- One of two flat plates that close the top and bottom of a hollow, welded beam. The beam runs round the back of a wearer's pelvis and leads a 36 kg backpack to two hip joints.
- Datum: the line through both hip joints, at the middle of the body; x runs to the rear in the beam's plane, which rises 20° to the rear on a standing wearer.
- Each end is welded on the tail of an aluminium hip ring. The tails reach from x = 50 to 56 mm and from about 173 to 189 mm either side of the middle. The pair lies on their top and bottom, 40.8 mm above and below the datum.
- A box for electronics, 240 mm wide, straddles the beam's back, which is straight between x = 122 and 165 mm for at least 140 mm across. Beyond that the box's aprons follow this plate's curved edges, with a gap of 0.2 mm.
- Two upright skins, rolled to suit this plate's edges, are welded between the pair.
- The wearer's hips are 350 mm wide at the hip joints, x = 0, and round in behind them.
- With the payload on one leg, 353 N bends and twists the beam.
- Four a year.

The plate has to join three fixed places, the two ring tails and the back under the box, and keep clear of the pelvis. I cut it flat by laser from 1.2 mm 5052 sheet, which welds well and needs no tool for four pieces a year.

The outside is 380 mm wide, with corners of R105. The inside has corners of R110. Large radii let the skins be rolled in plain arcs, and the weld runs on without a sharp corner. The beam so widens from 17 mm at the rings to 43 mm at the back, where the box loads it.

The front edges start at x = 50, so they lap 6 mm over the ring tails and give the weld a backing. They leave 346 mm between them, less than the hips' 350 mm, but even an oval pelvis that reaches back to x = 122 is only 319 mm wide there. Thin sheet is enough because the welded section is closed: the four walls carry twist as a tube. A 3 mm vent hole lies in the middle of the back.

CAD program (build123d, mm):

```python
"""Beam flange. Two flanges, two skins and two hip rings are TIG-welded in a jig into a closed horseshoe round the pelvis, which leads the payload to the hips.

Drawn with its underside at z = 0. In the beam the two undersides lie 40.8 above and 42 below the line through the hip joints."""

import math
from collections import namedtuple
from build123d import *

HARNESS_Y = 190
ARM_T = 10
BEAM_REAR, BEAM_INNER, BEAM_CORNER, BEAM_INNER_CORNER = 165, 122, 105, 110
BEAM_T = 1.2
SEAM_X = 50
BEAM_VENT = 3
Z = Vector(0, 0, 1)
Via = namedtuple("Via", "x y")


def sin(a):
    return math.sin(math.radians(a))


def tan(a):
    return math.tan(math.radians(a))


def contour(*points, on=Plane.XY):
    """A face through corners (x, y), rounded (x, y, radius) or chamfered (x, y, -size); an arc runs through each Via."""
    runs = []
    for k, point in enumerate(points):
        here = Vector(*point[:2])
        if len(point) == 2:
            runs.append(here if isinstance(point, Via) else [here])
            continue
        a, b = ((Vector(*points[j % len(points)][:2]) - here).normalized() for j in (k - 1, k + 1))
        half, size = a.get_angle(b) / 2, point[2]
        if size < 0:
            runs.append([here - a * size, here - b * size])
        else:
            runs.append([here + a * (size / tan(half)), here + (a + b).normalized() * (size / sin(half) - size), here + b * (size / tan(half))])
    edges = []
    for k, run in enumerate(runs):
        if isinstance(run, Vector):
            continue
        if len(run) > 1:
            edges.append(Edge.make_line(*run) if len(run) == 2 else Edge.make_three_point_arc(*run))
        ahead = runs[(k + 1) % len(runs)]
        if isinstance(ahead, Vector):
            edges.append(Edge.make_three_point_arc(run[-1], ahead, runs[(k + 2) % len(runs)][0]))
        elif (ahead[0] - run[-1]).length > 1e-6:
            edges.append(Edge.make_line(run[-1], ahead[0]))
    return on * Face(Wire(edges))


def panel(x0, x1, y0, y1, r=0, on=Plane.XY):
    return contour(*((x, y, r) if r else (x, y) for x, y in ((x0, y0), (x1, y0), (x1, y1), (x0, y1))), on=on)


def disc(d, at=(0, 0), on=Plane.XY):
    return on * Pos(*at) * Face(Wire.make_circle(d / 2))


def level(z):
    return Plane.XY.offset(z)


def beam_plan(front, inset, z):
    outer, inner = HARNESS_Y - inset, HARNESS_Y - ARM_T + inset
    rear, back, r, q = BEAM_REAR - inset, BEAM_INNER + inset, BEAM_CORNER - inset, BEAM_INNER_CORNER + inset
    plan = contour((0, -outer), (rear, -outer, r), (rear, outer, r), (0, outer), (0, inner), (back, inner, q), (back, -inner, q), (0, -inner), on=level(z))
    return plan & panel(front, rear + 1, -outer - 1, outer + 1, on=level(z))


with BuildPart() as flange:
    extrude(beam_plan(SEAM_X, 0, 0), BEAM_T, Z)
    extrude(disc(BEAM_VENT, ((BEAM_INNER + BEAM_REAR) / 2, 0)), BEAM_T, Z, mode=Mode.SUBTRACT)

result = flange.part
```
